Design the tyre for the driven front wheels of a 14 kg robotic mower that climbs 30° banks on wet grass. It sits on a rigid PP-based rim, 202 mm across in the middle and 0.8 mm less at its ends. The rim runs from 4.5 to 48 mm behind the wheel's outer face, and a trim ring 200.8 mm across fills the space in front of it. The axle runs 117 mm above the lawn. The wheel arch has a radius of 121 mm about the axle, and a liner stands 55 mm behind the wheel's outer face. The drive turns the wheel with up to 9 Nm, which is 77 N at the ground, and the tyre must not creep on its rim. Two go on each mower, so 60,000 are needed a year.

Grip on grass comes from edges that dig in, so most of the tyre's height goes into lugs. A band 5 mm thick covers the rim, and the lugs stand 11 mm above it, to 234 mm across. That leaves 4 mm to the arch.

I use TPE injected over the finished rim. It fuses with the PP, so 77 N at the tread can't turn it, and no gluing is needed.

There are three rows of 15 lugs, which together cover nearly the whole width of 47 mm. The rows are turned by 0, 12 and 6° against each other. The next lug then always follows within 12°, and the wheel rolls more evenly than on rows in line.

Each lug is about 7 mm thick and 14 mm wide at its root and gets smaller by 1.5 mm all round toward its tip. This lets it leave the mould, and clippings leave the gaps.

CAD program (build123d, mm):

```python
"""Tyre, with its axle upright along Z. z = 0 is the wheel's outer face, and the tyre lies below it."""

import math
from build123d import *

def outline(corners, z=0, grow=0):
    """A closed wire through corners (x, y, radius), grown outward by grow."""
    spots = [Vector(c[0], c[1], z) for c in corners]
    turn = math.copysign(1, sum(a.cross(b).Z for a, b in zip(spots, spots[1:] + spots[:1])))
    bends = []
    for k, corner in enumerate(corners):
        u, v = (spots[k] - spots[k - 1]).normalized(), (spots[(k + 1) % len(spots)] - spots[k]).normalized()
        tip = spots[k] + Vector(u.Y + v.Y, -u.X - v.X) * (turn * grow / (1 + u.dot(v)))
        if len(corner) < 3 or not corner[2]:
            bends.append([tip])
            continue
        half = math.atan2(u.cross(v).Z, u.dot(v)) / 2
        room = min((spots[k] - spots[i]).length * (0.48 if len(corners[i]) > 2 and corners[i][2] else 0.9) for i in (k - 1, (k + 1) % len(spots)))
        r = max(min(corner[2], room / abs(math.tan(half))) + grow * turn * math.copysign(1, half), 0.3)
        leg = r * abs(math.tan(half))
        bends.append([tip - u * leg, tip + (v - u).normalized() * (r / math.cos(half) - r), tip + v * leg])
    edges = []
    for bend, after in zip(bends, bends[1:] + bends[:1]):
        if len(bend) == 3:
            edges.append(Edge.make_three_point_arc(*bend))
        edges.append(Edge.make_line(bend[-1], after[0]))
    return Wire(edges)


def tiers(corners, *levels, on=Plane.XY):
    """A drafted solid: the outline at each level (z, grow), joined by straight walls."""
    return Solid.make_loft([on * outline(corners, z, grow) for z, grow in levels], ruled=True)


def turned(profile, x=0, y=0, on=Plane.XY):
    """A solid of revolution about Z through (x, y); the profile's corners are (r, z, radius)."""
    return on * (Pos(x, y) * Solid.revolve(Plane.XZ * Face(outline(profile)), 360, Axis.Z))


def ring_of(count, *solids, start=0):
    return [solid.rotate(Axis.Z, start + k * 360 / count) for k in range(count) for solid in solids]


def join(*solids):
    add(list(solids), clean=False)


FRONT = Plane.YZ  # sketches (y, z); its third axis runs along +X, outward from the axle
WHEEL_R = 117
RIM_R, TYRE_R, TYRE_Z, WEB_Z = 101, 106, (-48, -1), -22
LUG_ROWS, LUG_COUNT = [(-9, 0), (-24.5, 12), (-40, 6)], 15  # z, turn


def rim_band(grow=0):
    low, top = TYRE_Z
    return [(RIM_R + grow - 0.4, low), (RIM_R + grow, WEB_Z - 1.5), (RIM_R + grow - 0.4, top - 3.5)]


def lug(z, turn):
    return Rot(0, 0, turn) * Pos(0, 0, z) * tiers([(0, -7), (3.6, -5.5), (3.6, 5.5), (0, 7), (-3.6, 5.5), (-3.6, -5.5)], (TYRE_R - 1.5, 0.3), (WHEEL_R, -1.5), on=FRONT)


low, top = TYRE_Z
with BuildPart() as tyre:
    join(turned([*rim_band(), (RIM_R - 0.4, top), (TYRE_R - 1, top), (TYRE_R, top - 1), (TYRE_R, low + 1), (TYRE_R - 1, low)]))
    join(*ring_of(LUG_COUNT, *(lug(z, turn) for z, turn in LUG_ROWS), start=-90))

result = tyre.part
```
